A claw's outer link hangs on a fixed 5 mm pin between two plates, and must stay in the middle. A loose part on each side of the link keeps it there.

- The plate's inner face is 12.2 mm from the claw's middle plane.
- The link's face is 3 mm from that plane. Its plain bush has a flange 10 mm across and 0.5 mm thick on that face, which turns against this part.
- The plate's rounded end is 13 mm wide around the pin; this part shouldn't stand out beyond it.
- Sideways load up to about 50 N. The link swings 46° in all.
- The pin is pushed through last, so the part must slip on it easily.
- Rain and mud; four in each claw, so 480 a year.

A plain ring does this. It is 8.6 mm long: from the plate at 12.2 mm to 3.6 mm, which leaves 0.1 mm beside the bush's flange, so the link swings freely but can't wander.

Its outside is 10 mm, the same as the flange, so the polymer bears on its whole face, less the 0.3 mm that each chamfer takes. That also stays within the plate's 13 mm end. The 5.1 mm bore slips over the pin during assembly. At 50 N the end face carries little more than 1 MPa, so strength decides nothing, and 6061 bar is enough.

The ring is turned from bar and drilled. Chamfers of 0.3 mm on all four edges guide the pin in and keep burrs off the flange. Anodising protects it from the wet.

The part in CadQuery (millimetres):

```python
"""Link spacer. z runs along the pin toward the plate, from the end beside the link, 3.6 mm from the claw's middle plane."""

import cadquery as cq

SLIP = 0.05
FINGER_T = 5
LINK_T = 6
CARRIER_T = 12
SIDE_GAP = 0.6
FINGER_IN = CARRIER_T / 2 + SIDE_GAP
FINGER_OUT = FINGER_IN + FINGER_T
ARCH_IN = FINGER_OUT + SIDE_GAP
PIN_D = 5
LINK_SPACER_D = 10


def sleeve(outside, bore, length, edge):
    """A ring with its four edges chamfered."""
    return (
        cq.Workplane("XY")
        .circle(outside / 2)
        .circle(bore / 2)
        .extrude(length)
        .faces("<Z or >Z")
        .edges()
        .chamfer(edge)
    )


result = sleeve(LINK_SPACER_D, PIN_D + 2 * SLIP, ARCH_IN - LINK_T / 2 - SIDE_GAP, 0.3)
```
